- Gives a table-top robot its grip on tables and printed mats.
- Wheel, measured from its middle plane: rim 25 mm across and 3 mm wide; round its middle a bead 26.6 mm across and 1.2 mm wide, with five gaps of 2.5 mm.
- Rolling diameter 30 mm: the robot measures its way by wheel turns.
- Room: the slot's edges lie 2.2 mm to each side of the middle plane; a boss of the gear case lies 2.25 mm inboard.
- Torque 20 mN m at most, both ways, with no creep on the rim.
- Load: under 2 N in use, 40 N when a child leans on the robot.
- Fitted by hand without glue; must not come off in use.
- Yearly need: 40,000.

Natural rubber grips smooth table tops well and stretches far enough to go on by hand. The tyre's bore is 24.4 mm on a 25 mm rim, a stretch of 2.5 %, which holds it tight. It also brings the 30 mm tread to about 30.5 mm, which each robot's calibration takes up. To pass the bead it stretches by 9 % for a moment.

A groove 1.2 mm wide takes the bead and keeps the tyre from walking off sideways. Friction alone might let it creep round the rim and spoil the distance count, so five lugs, 2.5 mm wide, fill the bead's gaps. At 20 mN m each carries about 0.3 N.

It is 3 mm wide, like the rim, and leaves 0.7 mm to the slot. The outer edges are rounded by 1.2 mm, so it rolls on a narrow middle strip and the track stays well defined in turns.

Compression moulding parts it at the shoulder, which keeps flash off the tread. The ring is then stripped off its core.

CAD program (build123d, mm):

```python
"""Tyre."""

from build123d import *

WHEEL_D = 30
TYRE_W, TYRE_T, TYRE_R = 3, 2.5, 1.2  # rim and tyre run 0.75 clear of the gear case
TYRE_STRETCH = 0.3
BEAD_W, BEAD_H = 1.2, 0.8  # the tyre snaps over the bead
LUGS, LUG_W = 5, 2.5  # the tyre's lugs drive through gaps in the bead

bore = WHEEL_D / 2 - TYRE_T - TYRE_STRETCH
with BuildPart() as tyre:
    with BuildSketch(Plane.XZ) as section:
        with Locations((bore, 0)):
            Rectangle(WHEEL_D / 2 - bore, TYRE_W, align=(Align.MIN, Align.CENTER))
            fillet(section.vertices().group_by(Axis.X)[-1], TYRE_R)
            Rectangle(BEAD_H + TYRE_STRETCH, BEAD_W, align=(Align.MIN, Align.CENTER), mode=Mode.SUBTRACT)
    revolve(axis=Axis.Z)
    with PolarLocations(bore + BEAD_H, LUGS):
        Box(2 * BEAD_H, LUG_W, BEAD_W)

result = tyre.part
```
